The belt that tilts a robot's wrist runs in an oval case on the side of the forearm. Design its lid. Datum: the lid's seat, z outwards, x from the wrist pulley's axis to the motor's; mm.
- Case rim: arcs about x = 0 and x = 273.3, radii 111.6 and 101.6, joined by tangents; gasket 16 wide.
- M6 threads at (−100, 0), (363.3, 0), (0, ±100), (120, ±95.6), (240, ±91.2).
- Inside: belt out to radius 79 round x = 0, up to z 5.2; pulleys up to z 9.2; screw heads on both axes up to z 10.2.
- IP54, knocks from loads, removed for belt changes.
- Weight counts: it rides near the arm's end.
- 200 a year.

Weight near the arm's end and knocks from loads point to a light but thick-walled lid, so it is aluminium A356. At 200 a year a sand pattern pays and a die-casting tool does not.

The flange follows the rim with radii of 108 and 98, about 4 inside the case's edge. It is 13 thick, to press evenly on the gasket between eight screws. Their heads sink into counterbores 7 deep, where a passing crate can't shear them off.

Inside the flange the lid rises with sloping sides to 24. The roof is 6 thick with its underside at 18, which clears the pulley screws by 7.8. The slopes and a radius of 10 round the crown let knocks glance off, and with 2° of draft on the flange they let the pattern leave the sand. Only the gasket face is milled, from 3 mm of stock; the screw holes are drilled.

CAD program (CadQuery, mm):

```python
"""Belt cover."""

import math
import cadquery as cq

CLEARANCE = {3: 3.4, 4: 4.5, 5: 5.5, 6: 6.6, 8: 9, 10: 11, 12: 13.5, 16: 17.5}
COUNTERBORE = {3: 6.5, 4: 8, 5: 10, 6: 11, 8: 15, 10: 18, 12: 20, 16: 26}
STOCK = 3  # left on a casting where it is machined
J5_MOTOR_X = 273.3  # the centre distance of a belt of 114 teeth
COVER_R = (108, 98)
COVER_RIM = 8
COVER_H = 24


def polar(r, angle):
    return r * math.cos(math.radians(angle)), r * math.sin(math.radians(angle))


def oval(front, rear, z):
    """The belt case's outline round J5 and its motor, at height z."""
    lean = 90 - math.degrees(math.asin((front - rear) / J5_MOTOR_X))
    a, b = polar(front, lean), (J5_MOTOR_X + polar(rear, lean)[0], polar(rear, lean)[1])
    return (
        cq.Workplane("XY", origin=(0, 0, z))
        .moveTo(a[0], -a[1])
        .lineTo(b[0], -b[1])
        .threePointArc((J5_MOTOR_X + rear, 0), b)
        .lineTo(*a)
        .threePointArc((-front, 0), (a[0], -a[1]))
        .close()
    )


def shrunk(radii, by, z):
    return oval(radii[0] - by, radii[1] - by, z)


def lofted(sections):
    """A ruled loft through the cover's outline, shrunk by each (by, z)."""
    wires = [shrunk(COVER_R, by, z).val() for by, z in sections]
    return cq.Workplane(obj=cq.Solid.makeLoft(wires, True))


COVER_SCREWS = [
    (-COVER_R[0] + COVER_RIM, 0),
    (J5_MOTOR_X + COVER_R[1] - COVER_RIM, 0),
    *(
        (x, side * (COVER_R[0] - COVER_RIM - (COVER_R[0] - COVER_R[1]) * x / J5_MOTOR_X))
        for side in (1, -1)
        for x in (0, 120, 240)
    ),
]
COVER_FLANGE_T = 13


def cover_casting():
    flange = (
        oval(*COVER_R, -STOCK)
        .extrude(COVER_FLANGE_T + STOCK, taper=2)
        .faces(">Z")
        .edges()
        .fillet(1.5)
    )
    return (
        flange.union(lofted([(14, COVER_FLANGE_T - 1), (26, COVER_H)]))
        .faces(">Z")
        .edges()
        .fillet(10)
        .cut(lofted([(16, -STOCK - 1), (19, 8), (30, COVER_H - 6)]))
    )


cover = (
    cover_casting()
    .cut(shrunk(COVER_R, -2, 0).extrude(-STOCK - 1))
    .copyWorkplane(cq.Workplane("XY", origin=(0, 0, COVER_FLANGE_T)))
    .pushPoints(COVER_SCREWS)
    .cboreHole(CLEARANCE[6], COUNTERBORE[6], 7)
)

result = cover
```
